Job: keep a toothed belt from climbing off its pulley. A camera slider has two pulleys with one of these at each end, 4,000 a year in all.

All radii are from the pulley's axis. The pulley is aluminium, 21.4 mm across its teeth. Each end has a seat 16.47 mm in diameter and 1.5 mm long, and the part must not stand out beyond it. The belt is 10 mm wide, runs in the 11 mm between the two seats, and has its back at radius 11.75 mm. The nearest wall of the housing is at radius 12.5 mm.

The belt leans on the part with a few newtons at up to about 60 rpm. The part must never come loose, and there is no room for screw heads.

The belt's back and the housing leave a narrow choice of radius. A diameter of 24 mm stands 0.25 mm above the belt's back and clears the wall by 0.5 mm.

A flat ring suits laser cutting from 1.5 mm sheet, which fills the seat's length exactly. Aluminium 5052 is ample for a few newtons.

The bore is reamed to 16.5 mm, 0.03 mm over the seat, so the ring drops on by hand and still runs true. Its outer edge has a 0.5 mm countersink at 45°. A ring punch spreads the pulley's edge into that countersink and locks the flange without screws or glue, flush with the pulley's end.

Both faces are otherwise plain, so the same ring fits all four places.

CAD program (FreeCAD, mm):

```python
"""Pulley flange."""

import FreeCAD as App
import Part
from FreeCAD import Vector

Z = Vector(0, 0, 1)
FLANGE_D = 24
FLANGE_T = 1.5
FLANGE_SEAT = 16.5
STAKE_LIP = 0.5


def bore(part, at, along, d, depth, lead_in=0.0):
    """Cuts a flat-bottomed hole into the part."""
    part = part.cut(Part.makeCylinder(d / 2, depth, at, along))
    if lead_in:
        part = part.cut(Part.makeCone(d / 2 + lead_in, d / 2, lead_in, at, along))
    return part


flange = Part.makeCylinder(FLANGE_D / 2, FLANGE_T)
flange = bore(flange, Vector(0, 0, FLANGE_T), -Z, FLANGE_SEAT, FLANGE_T, STAKE_LIP)

result = flange.removeSplitter()
Part.show(result)
```
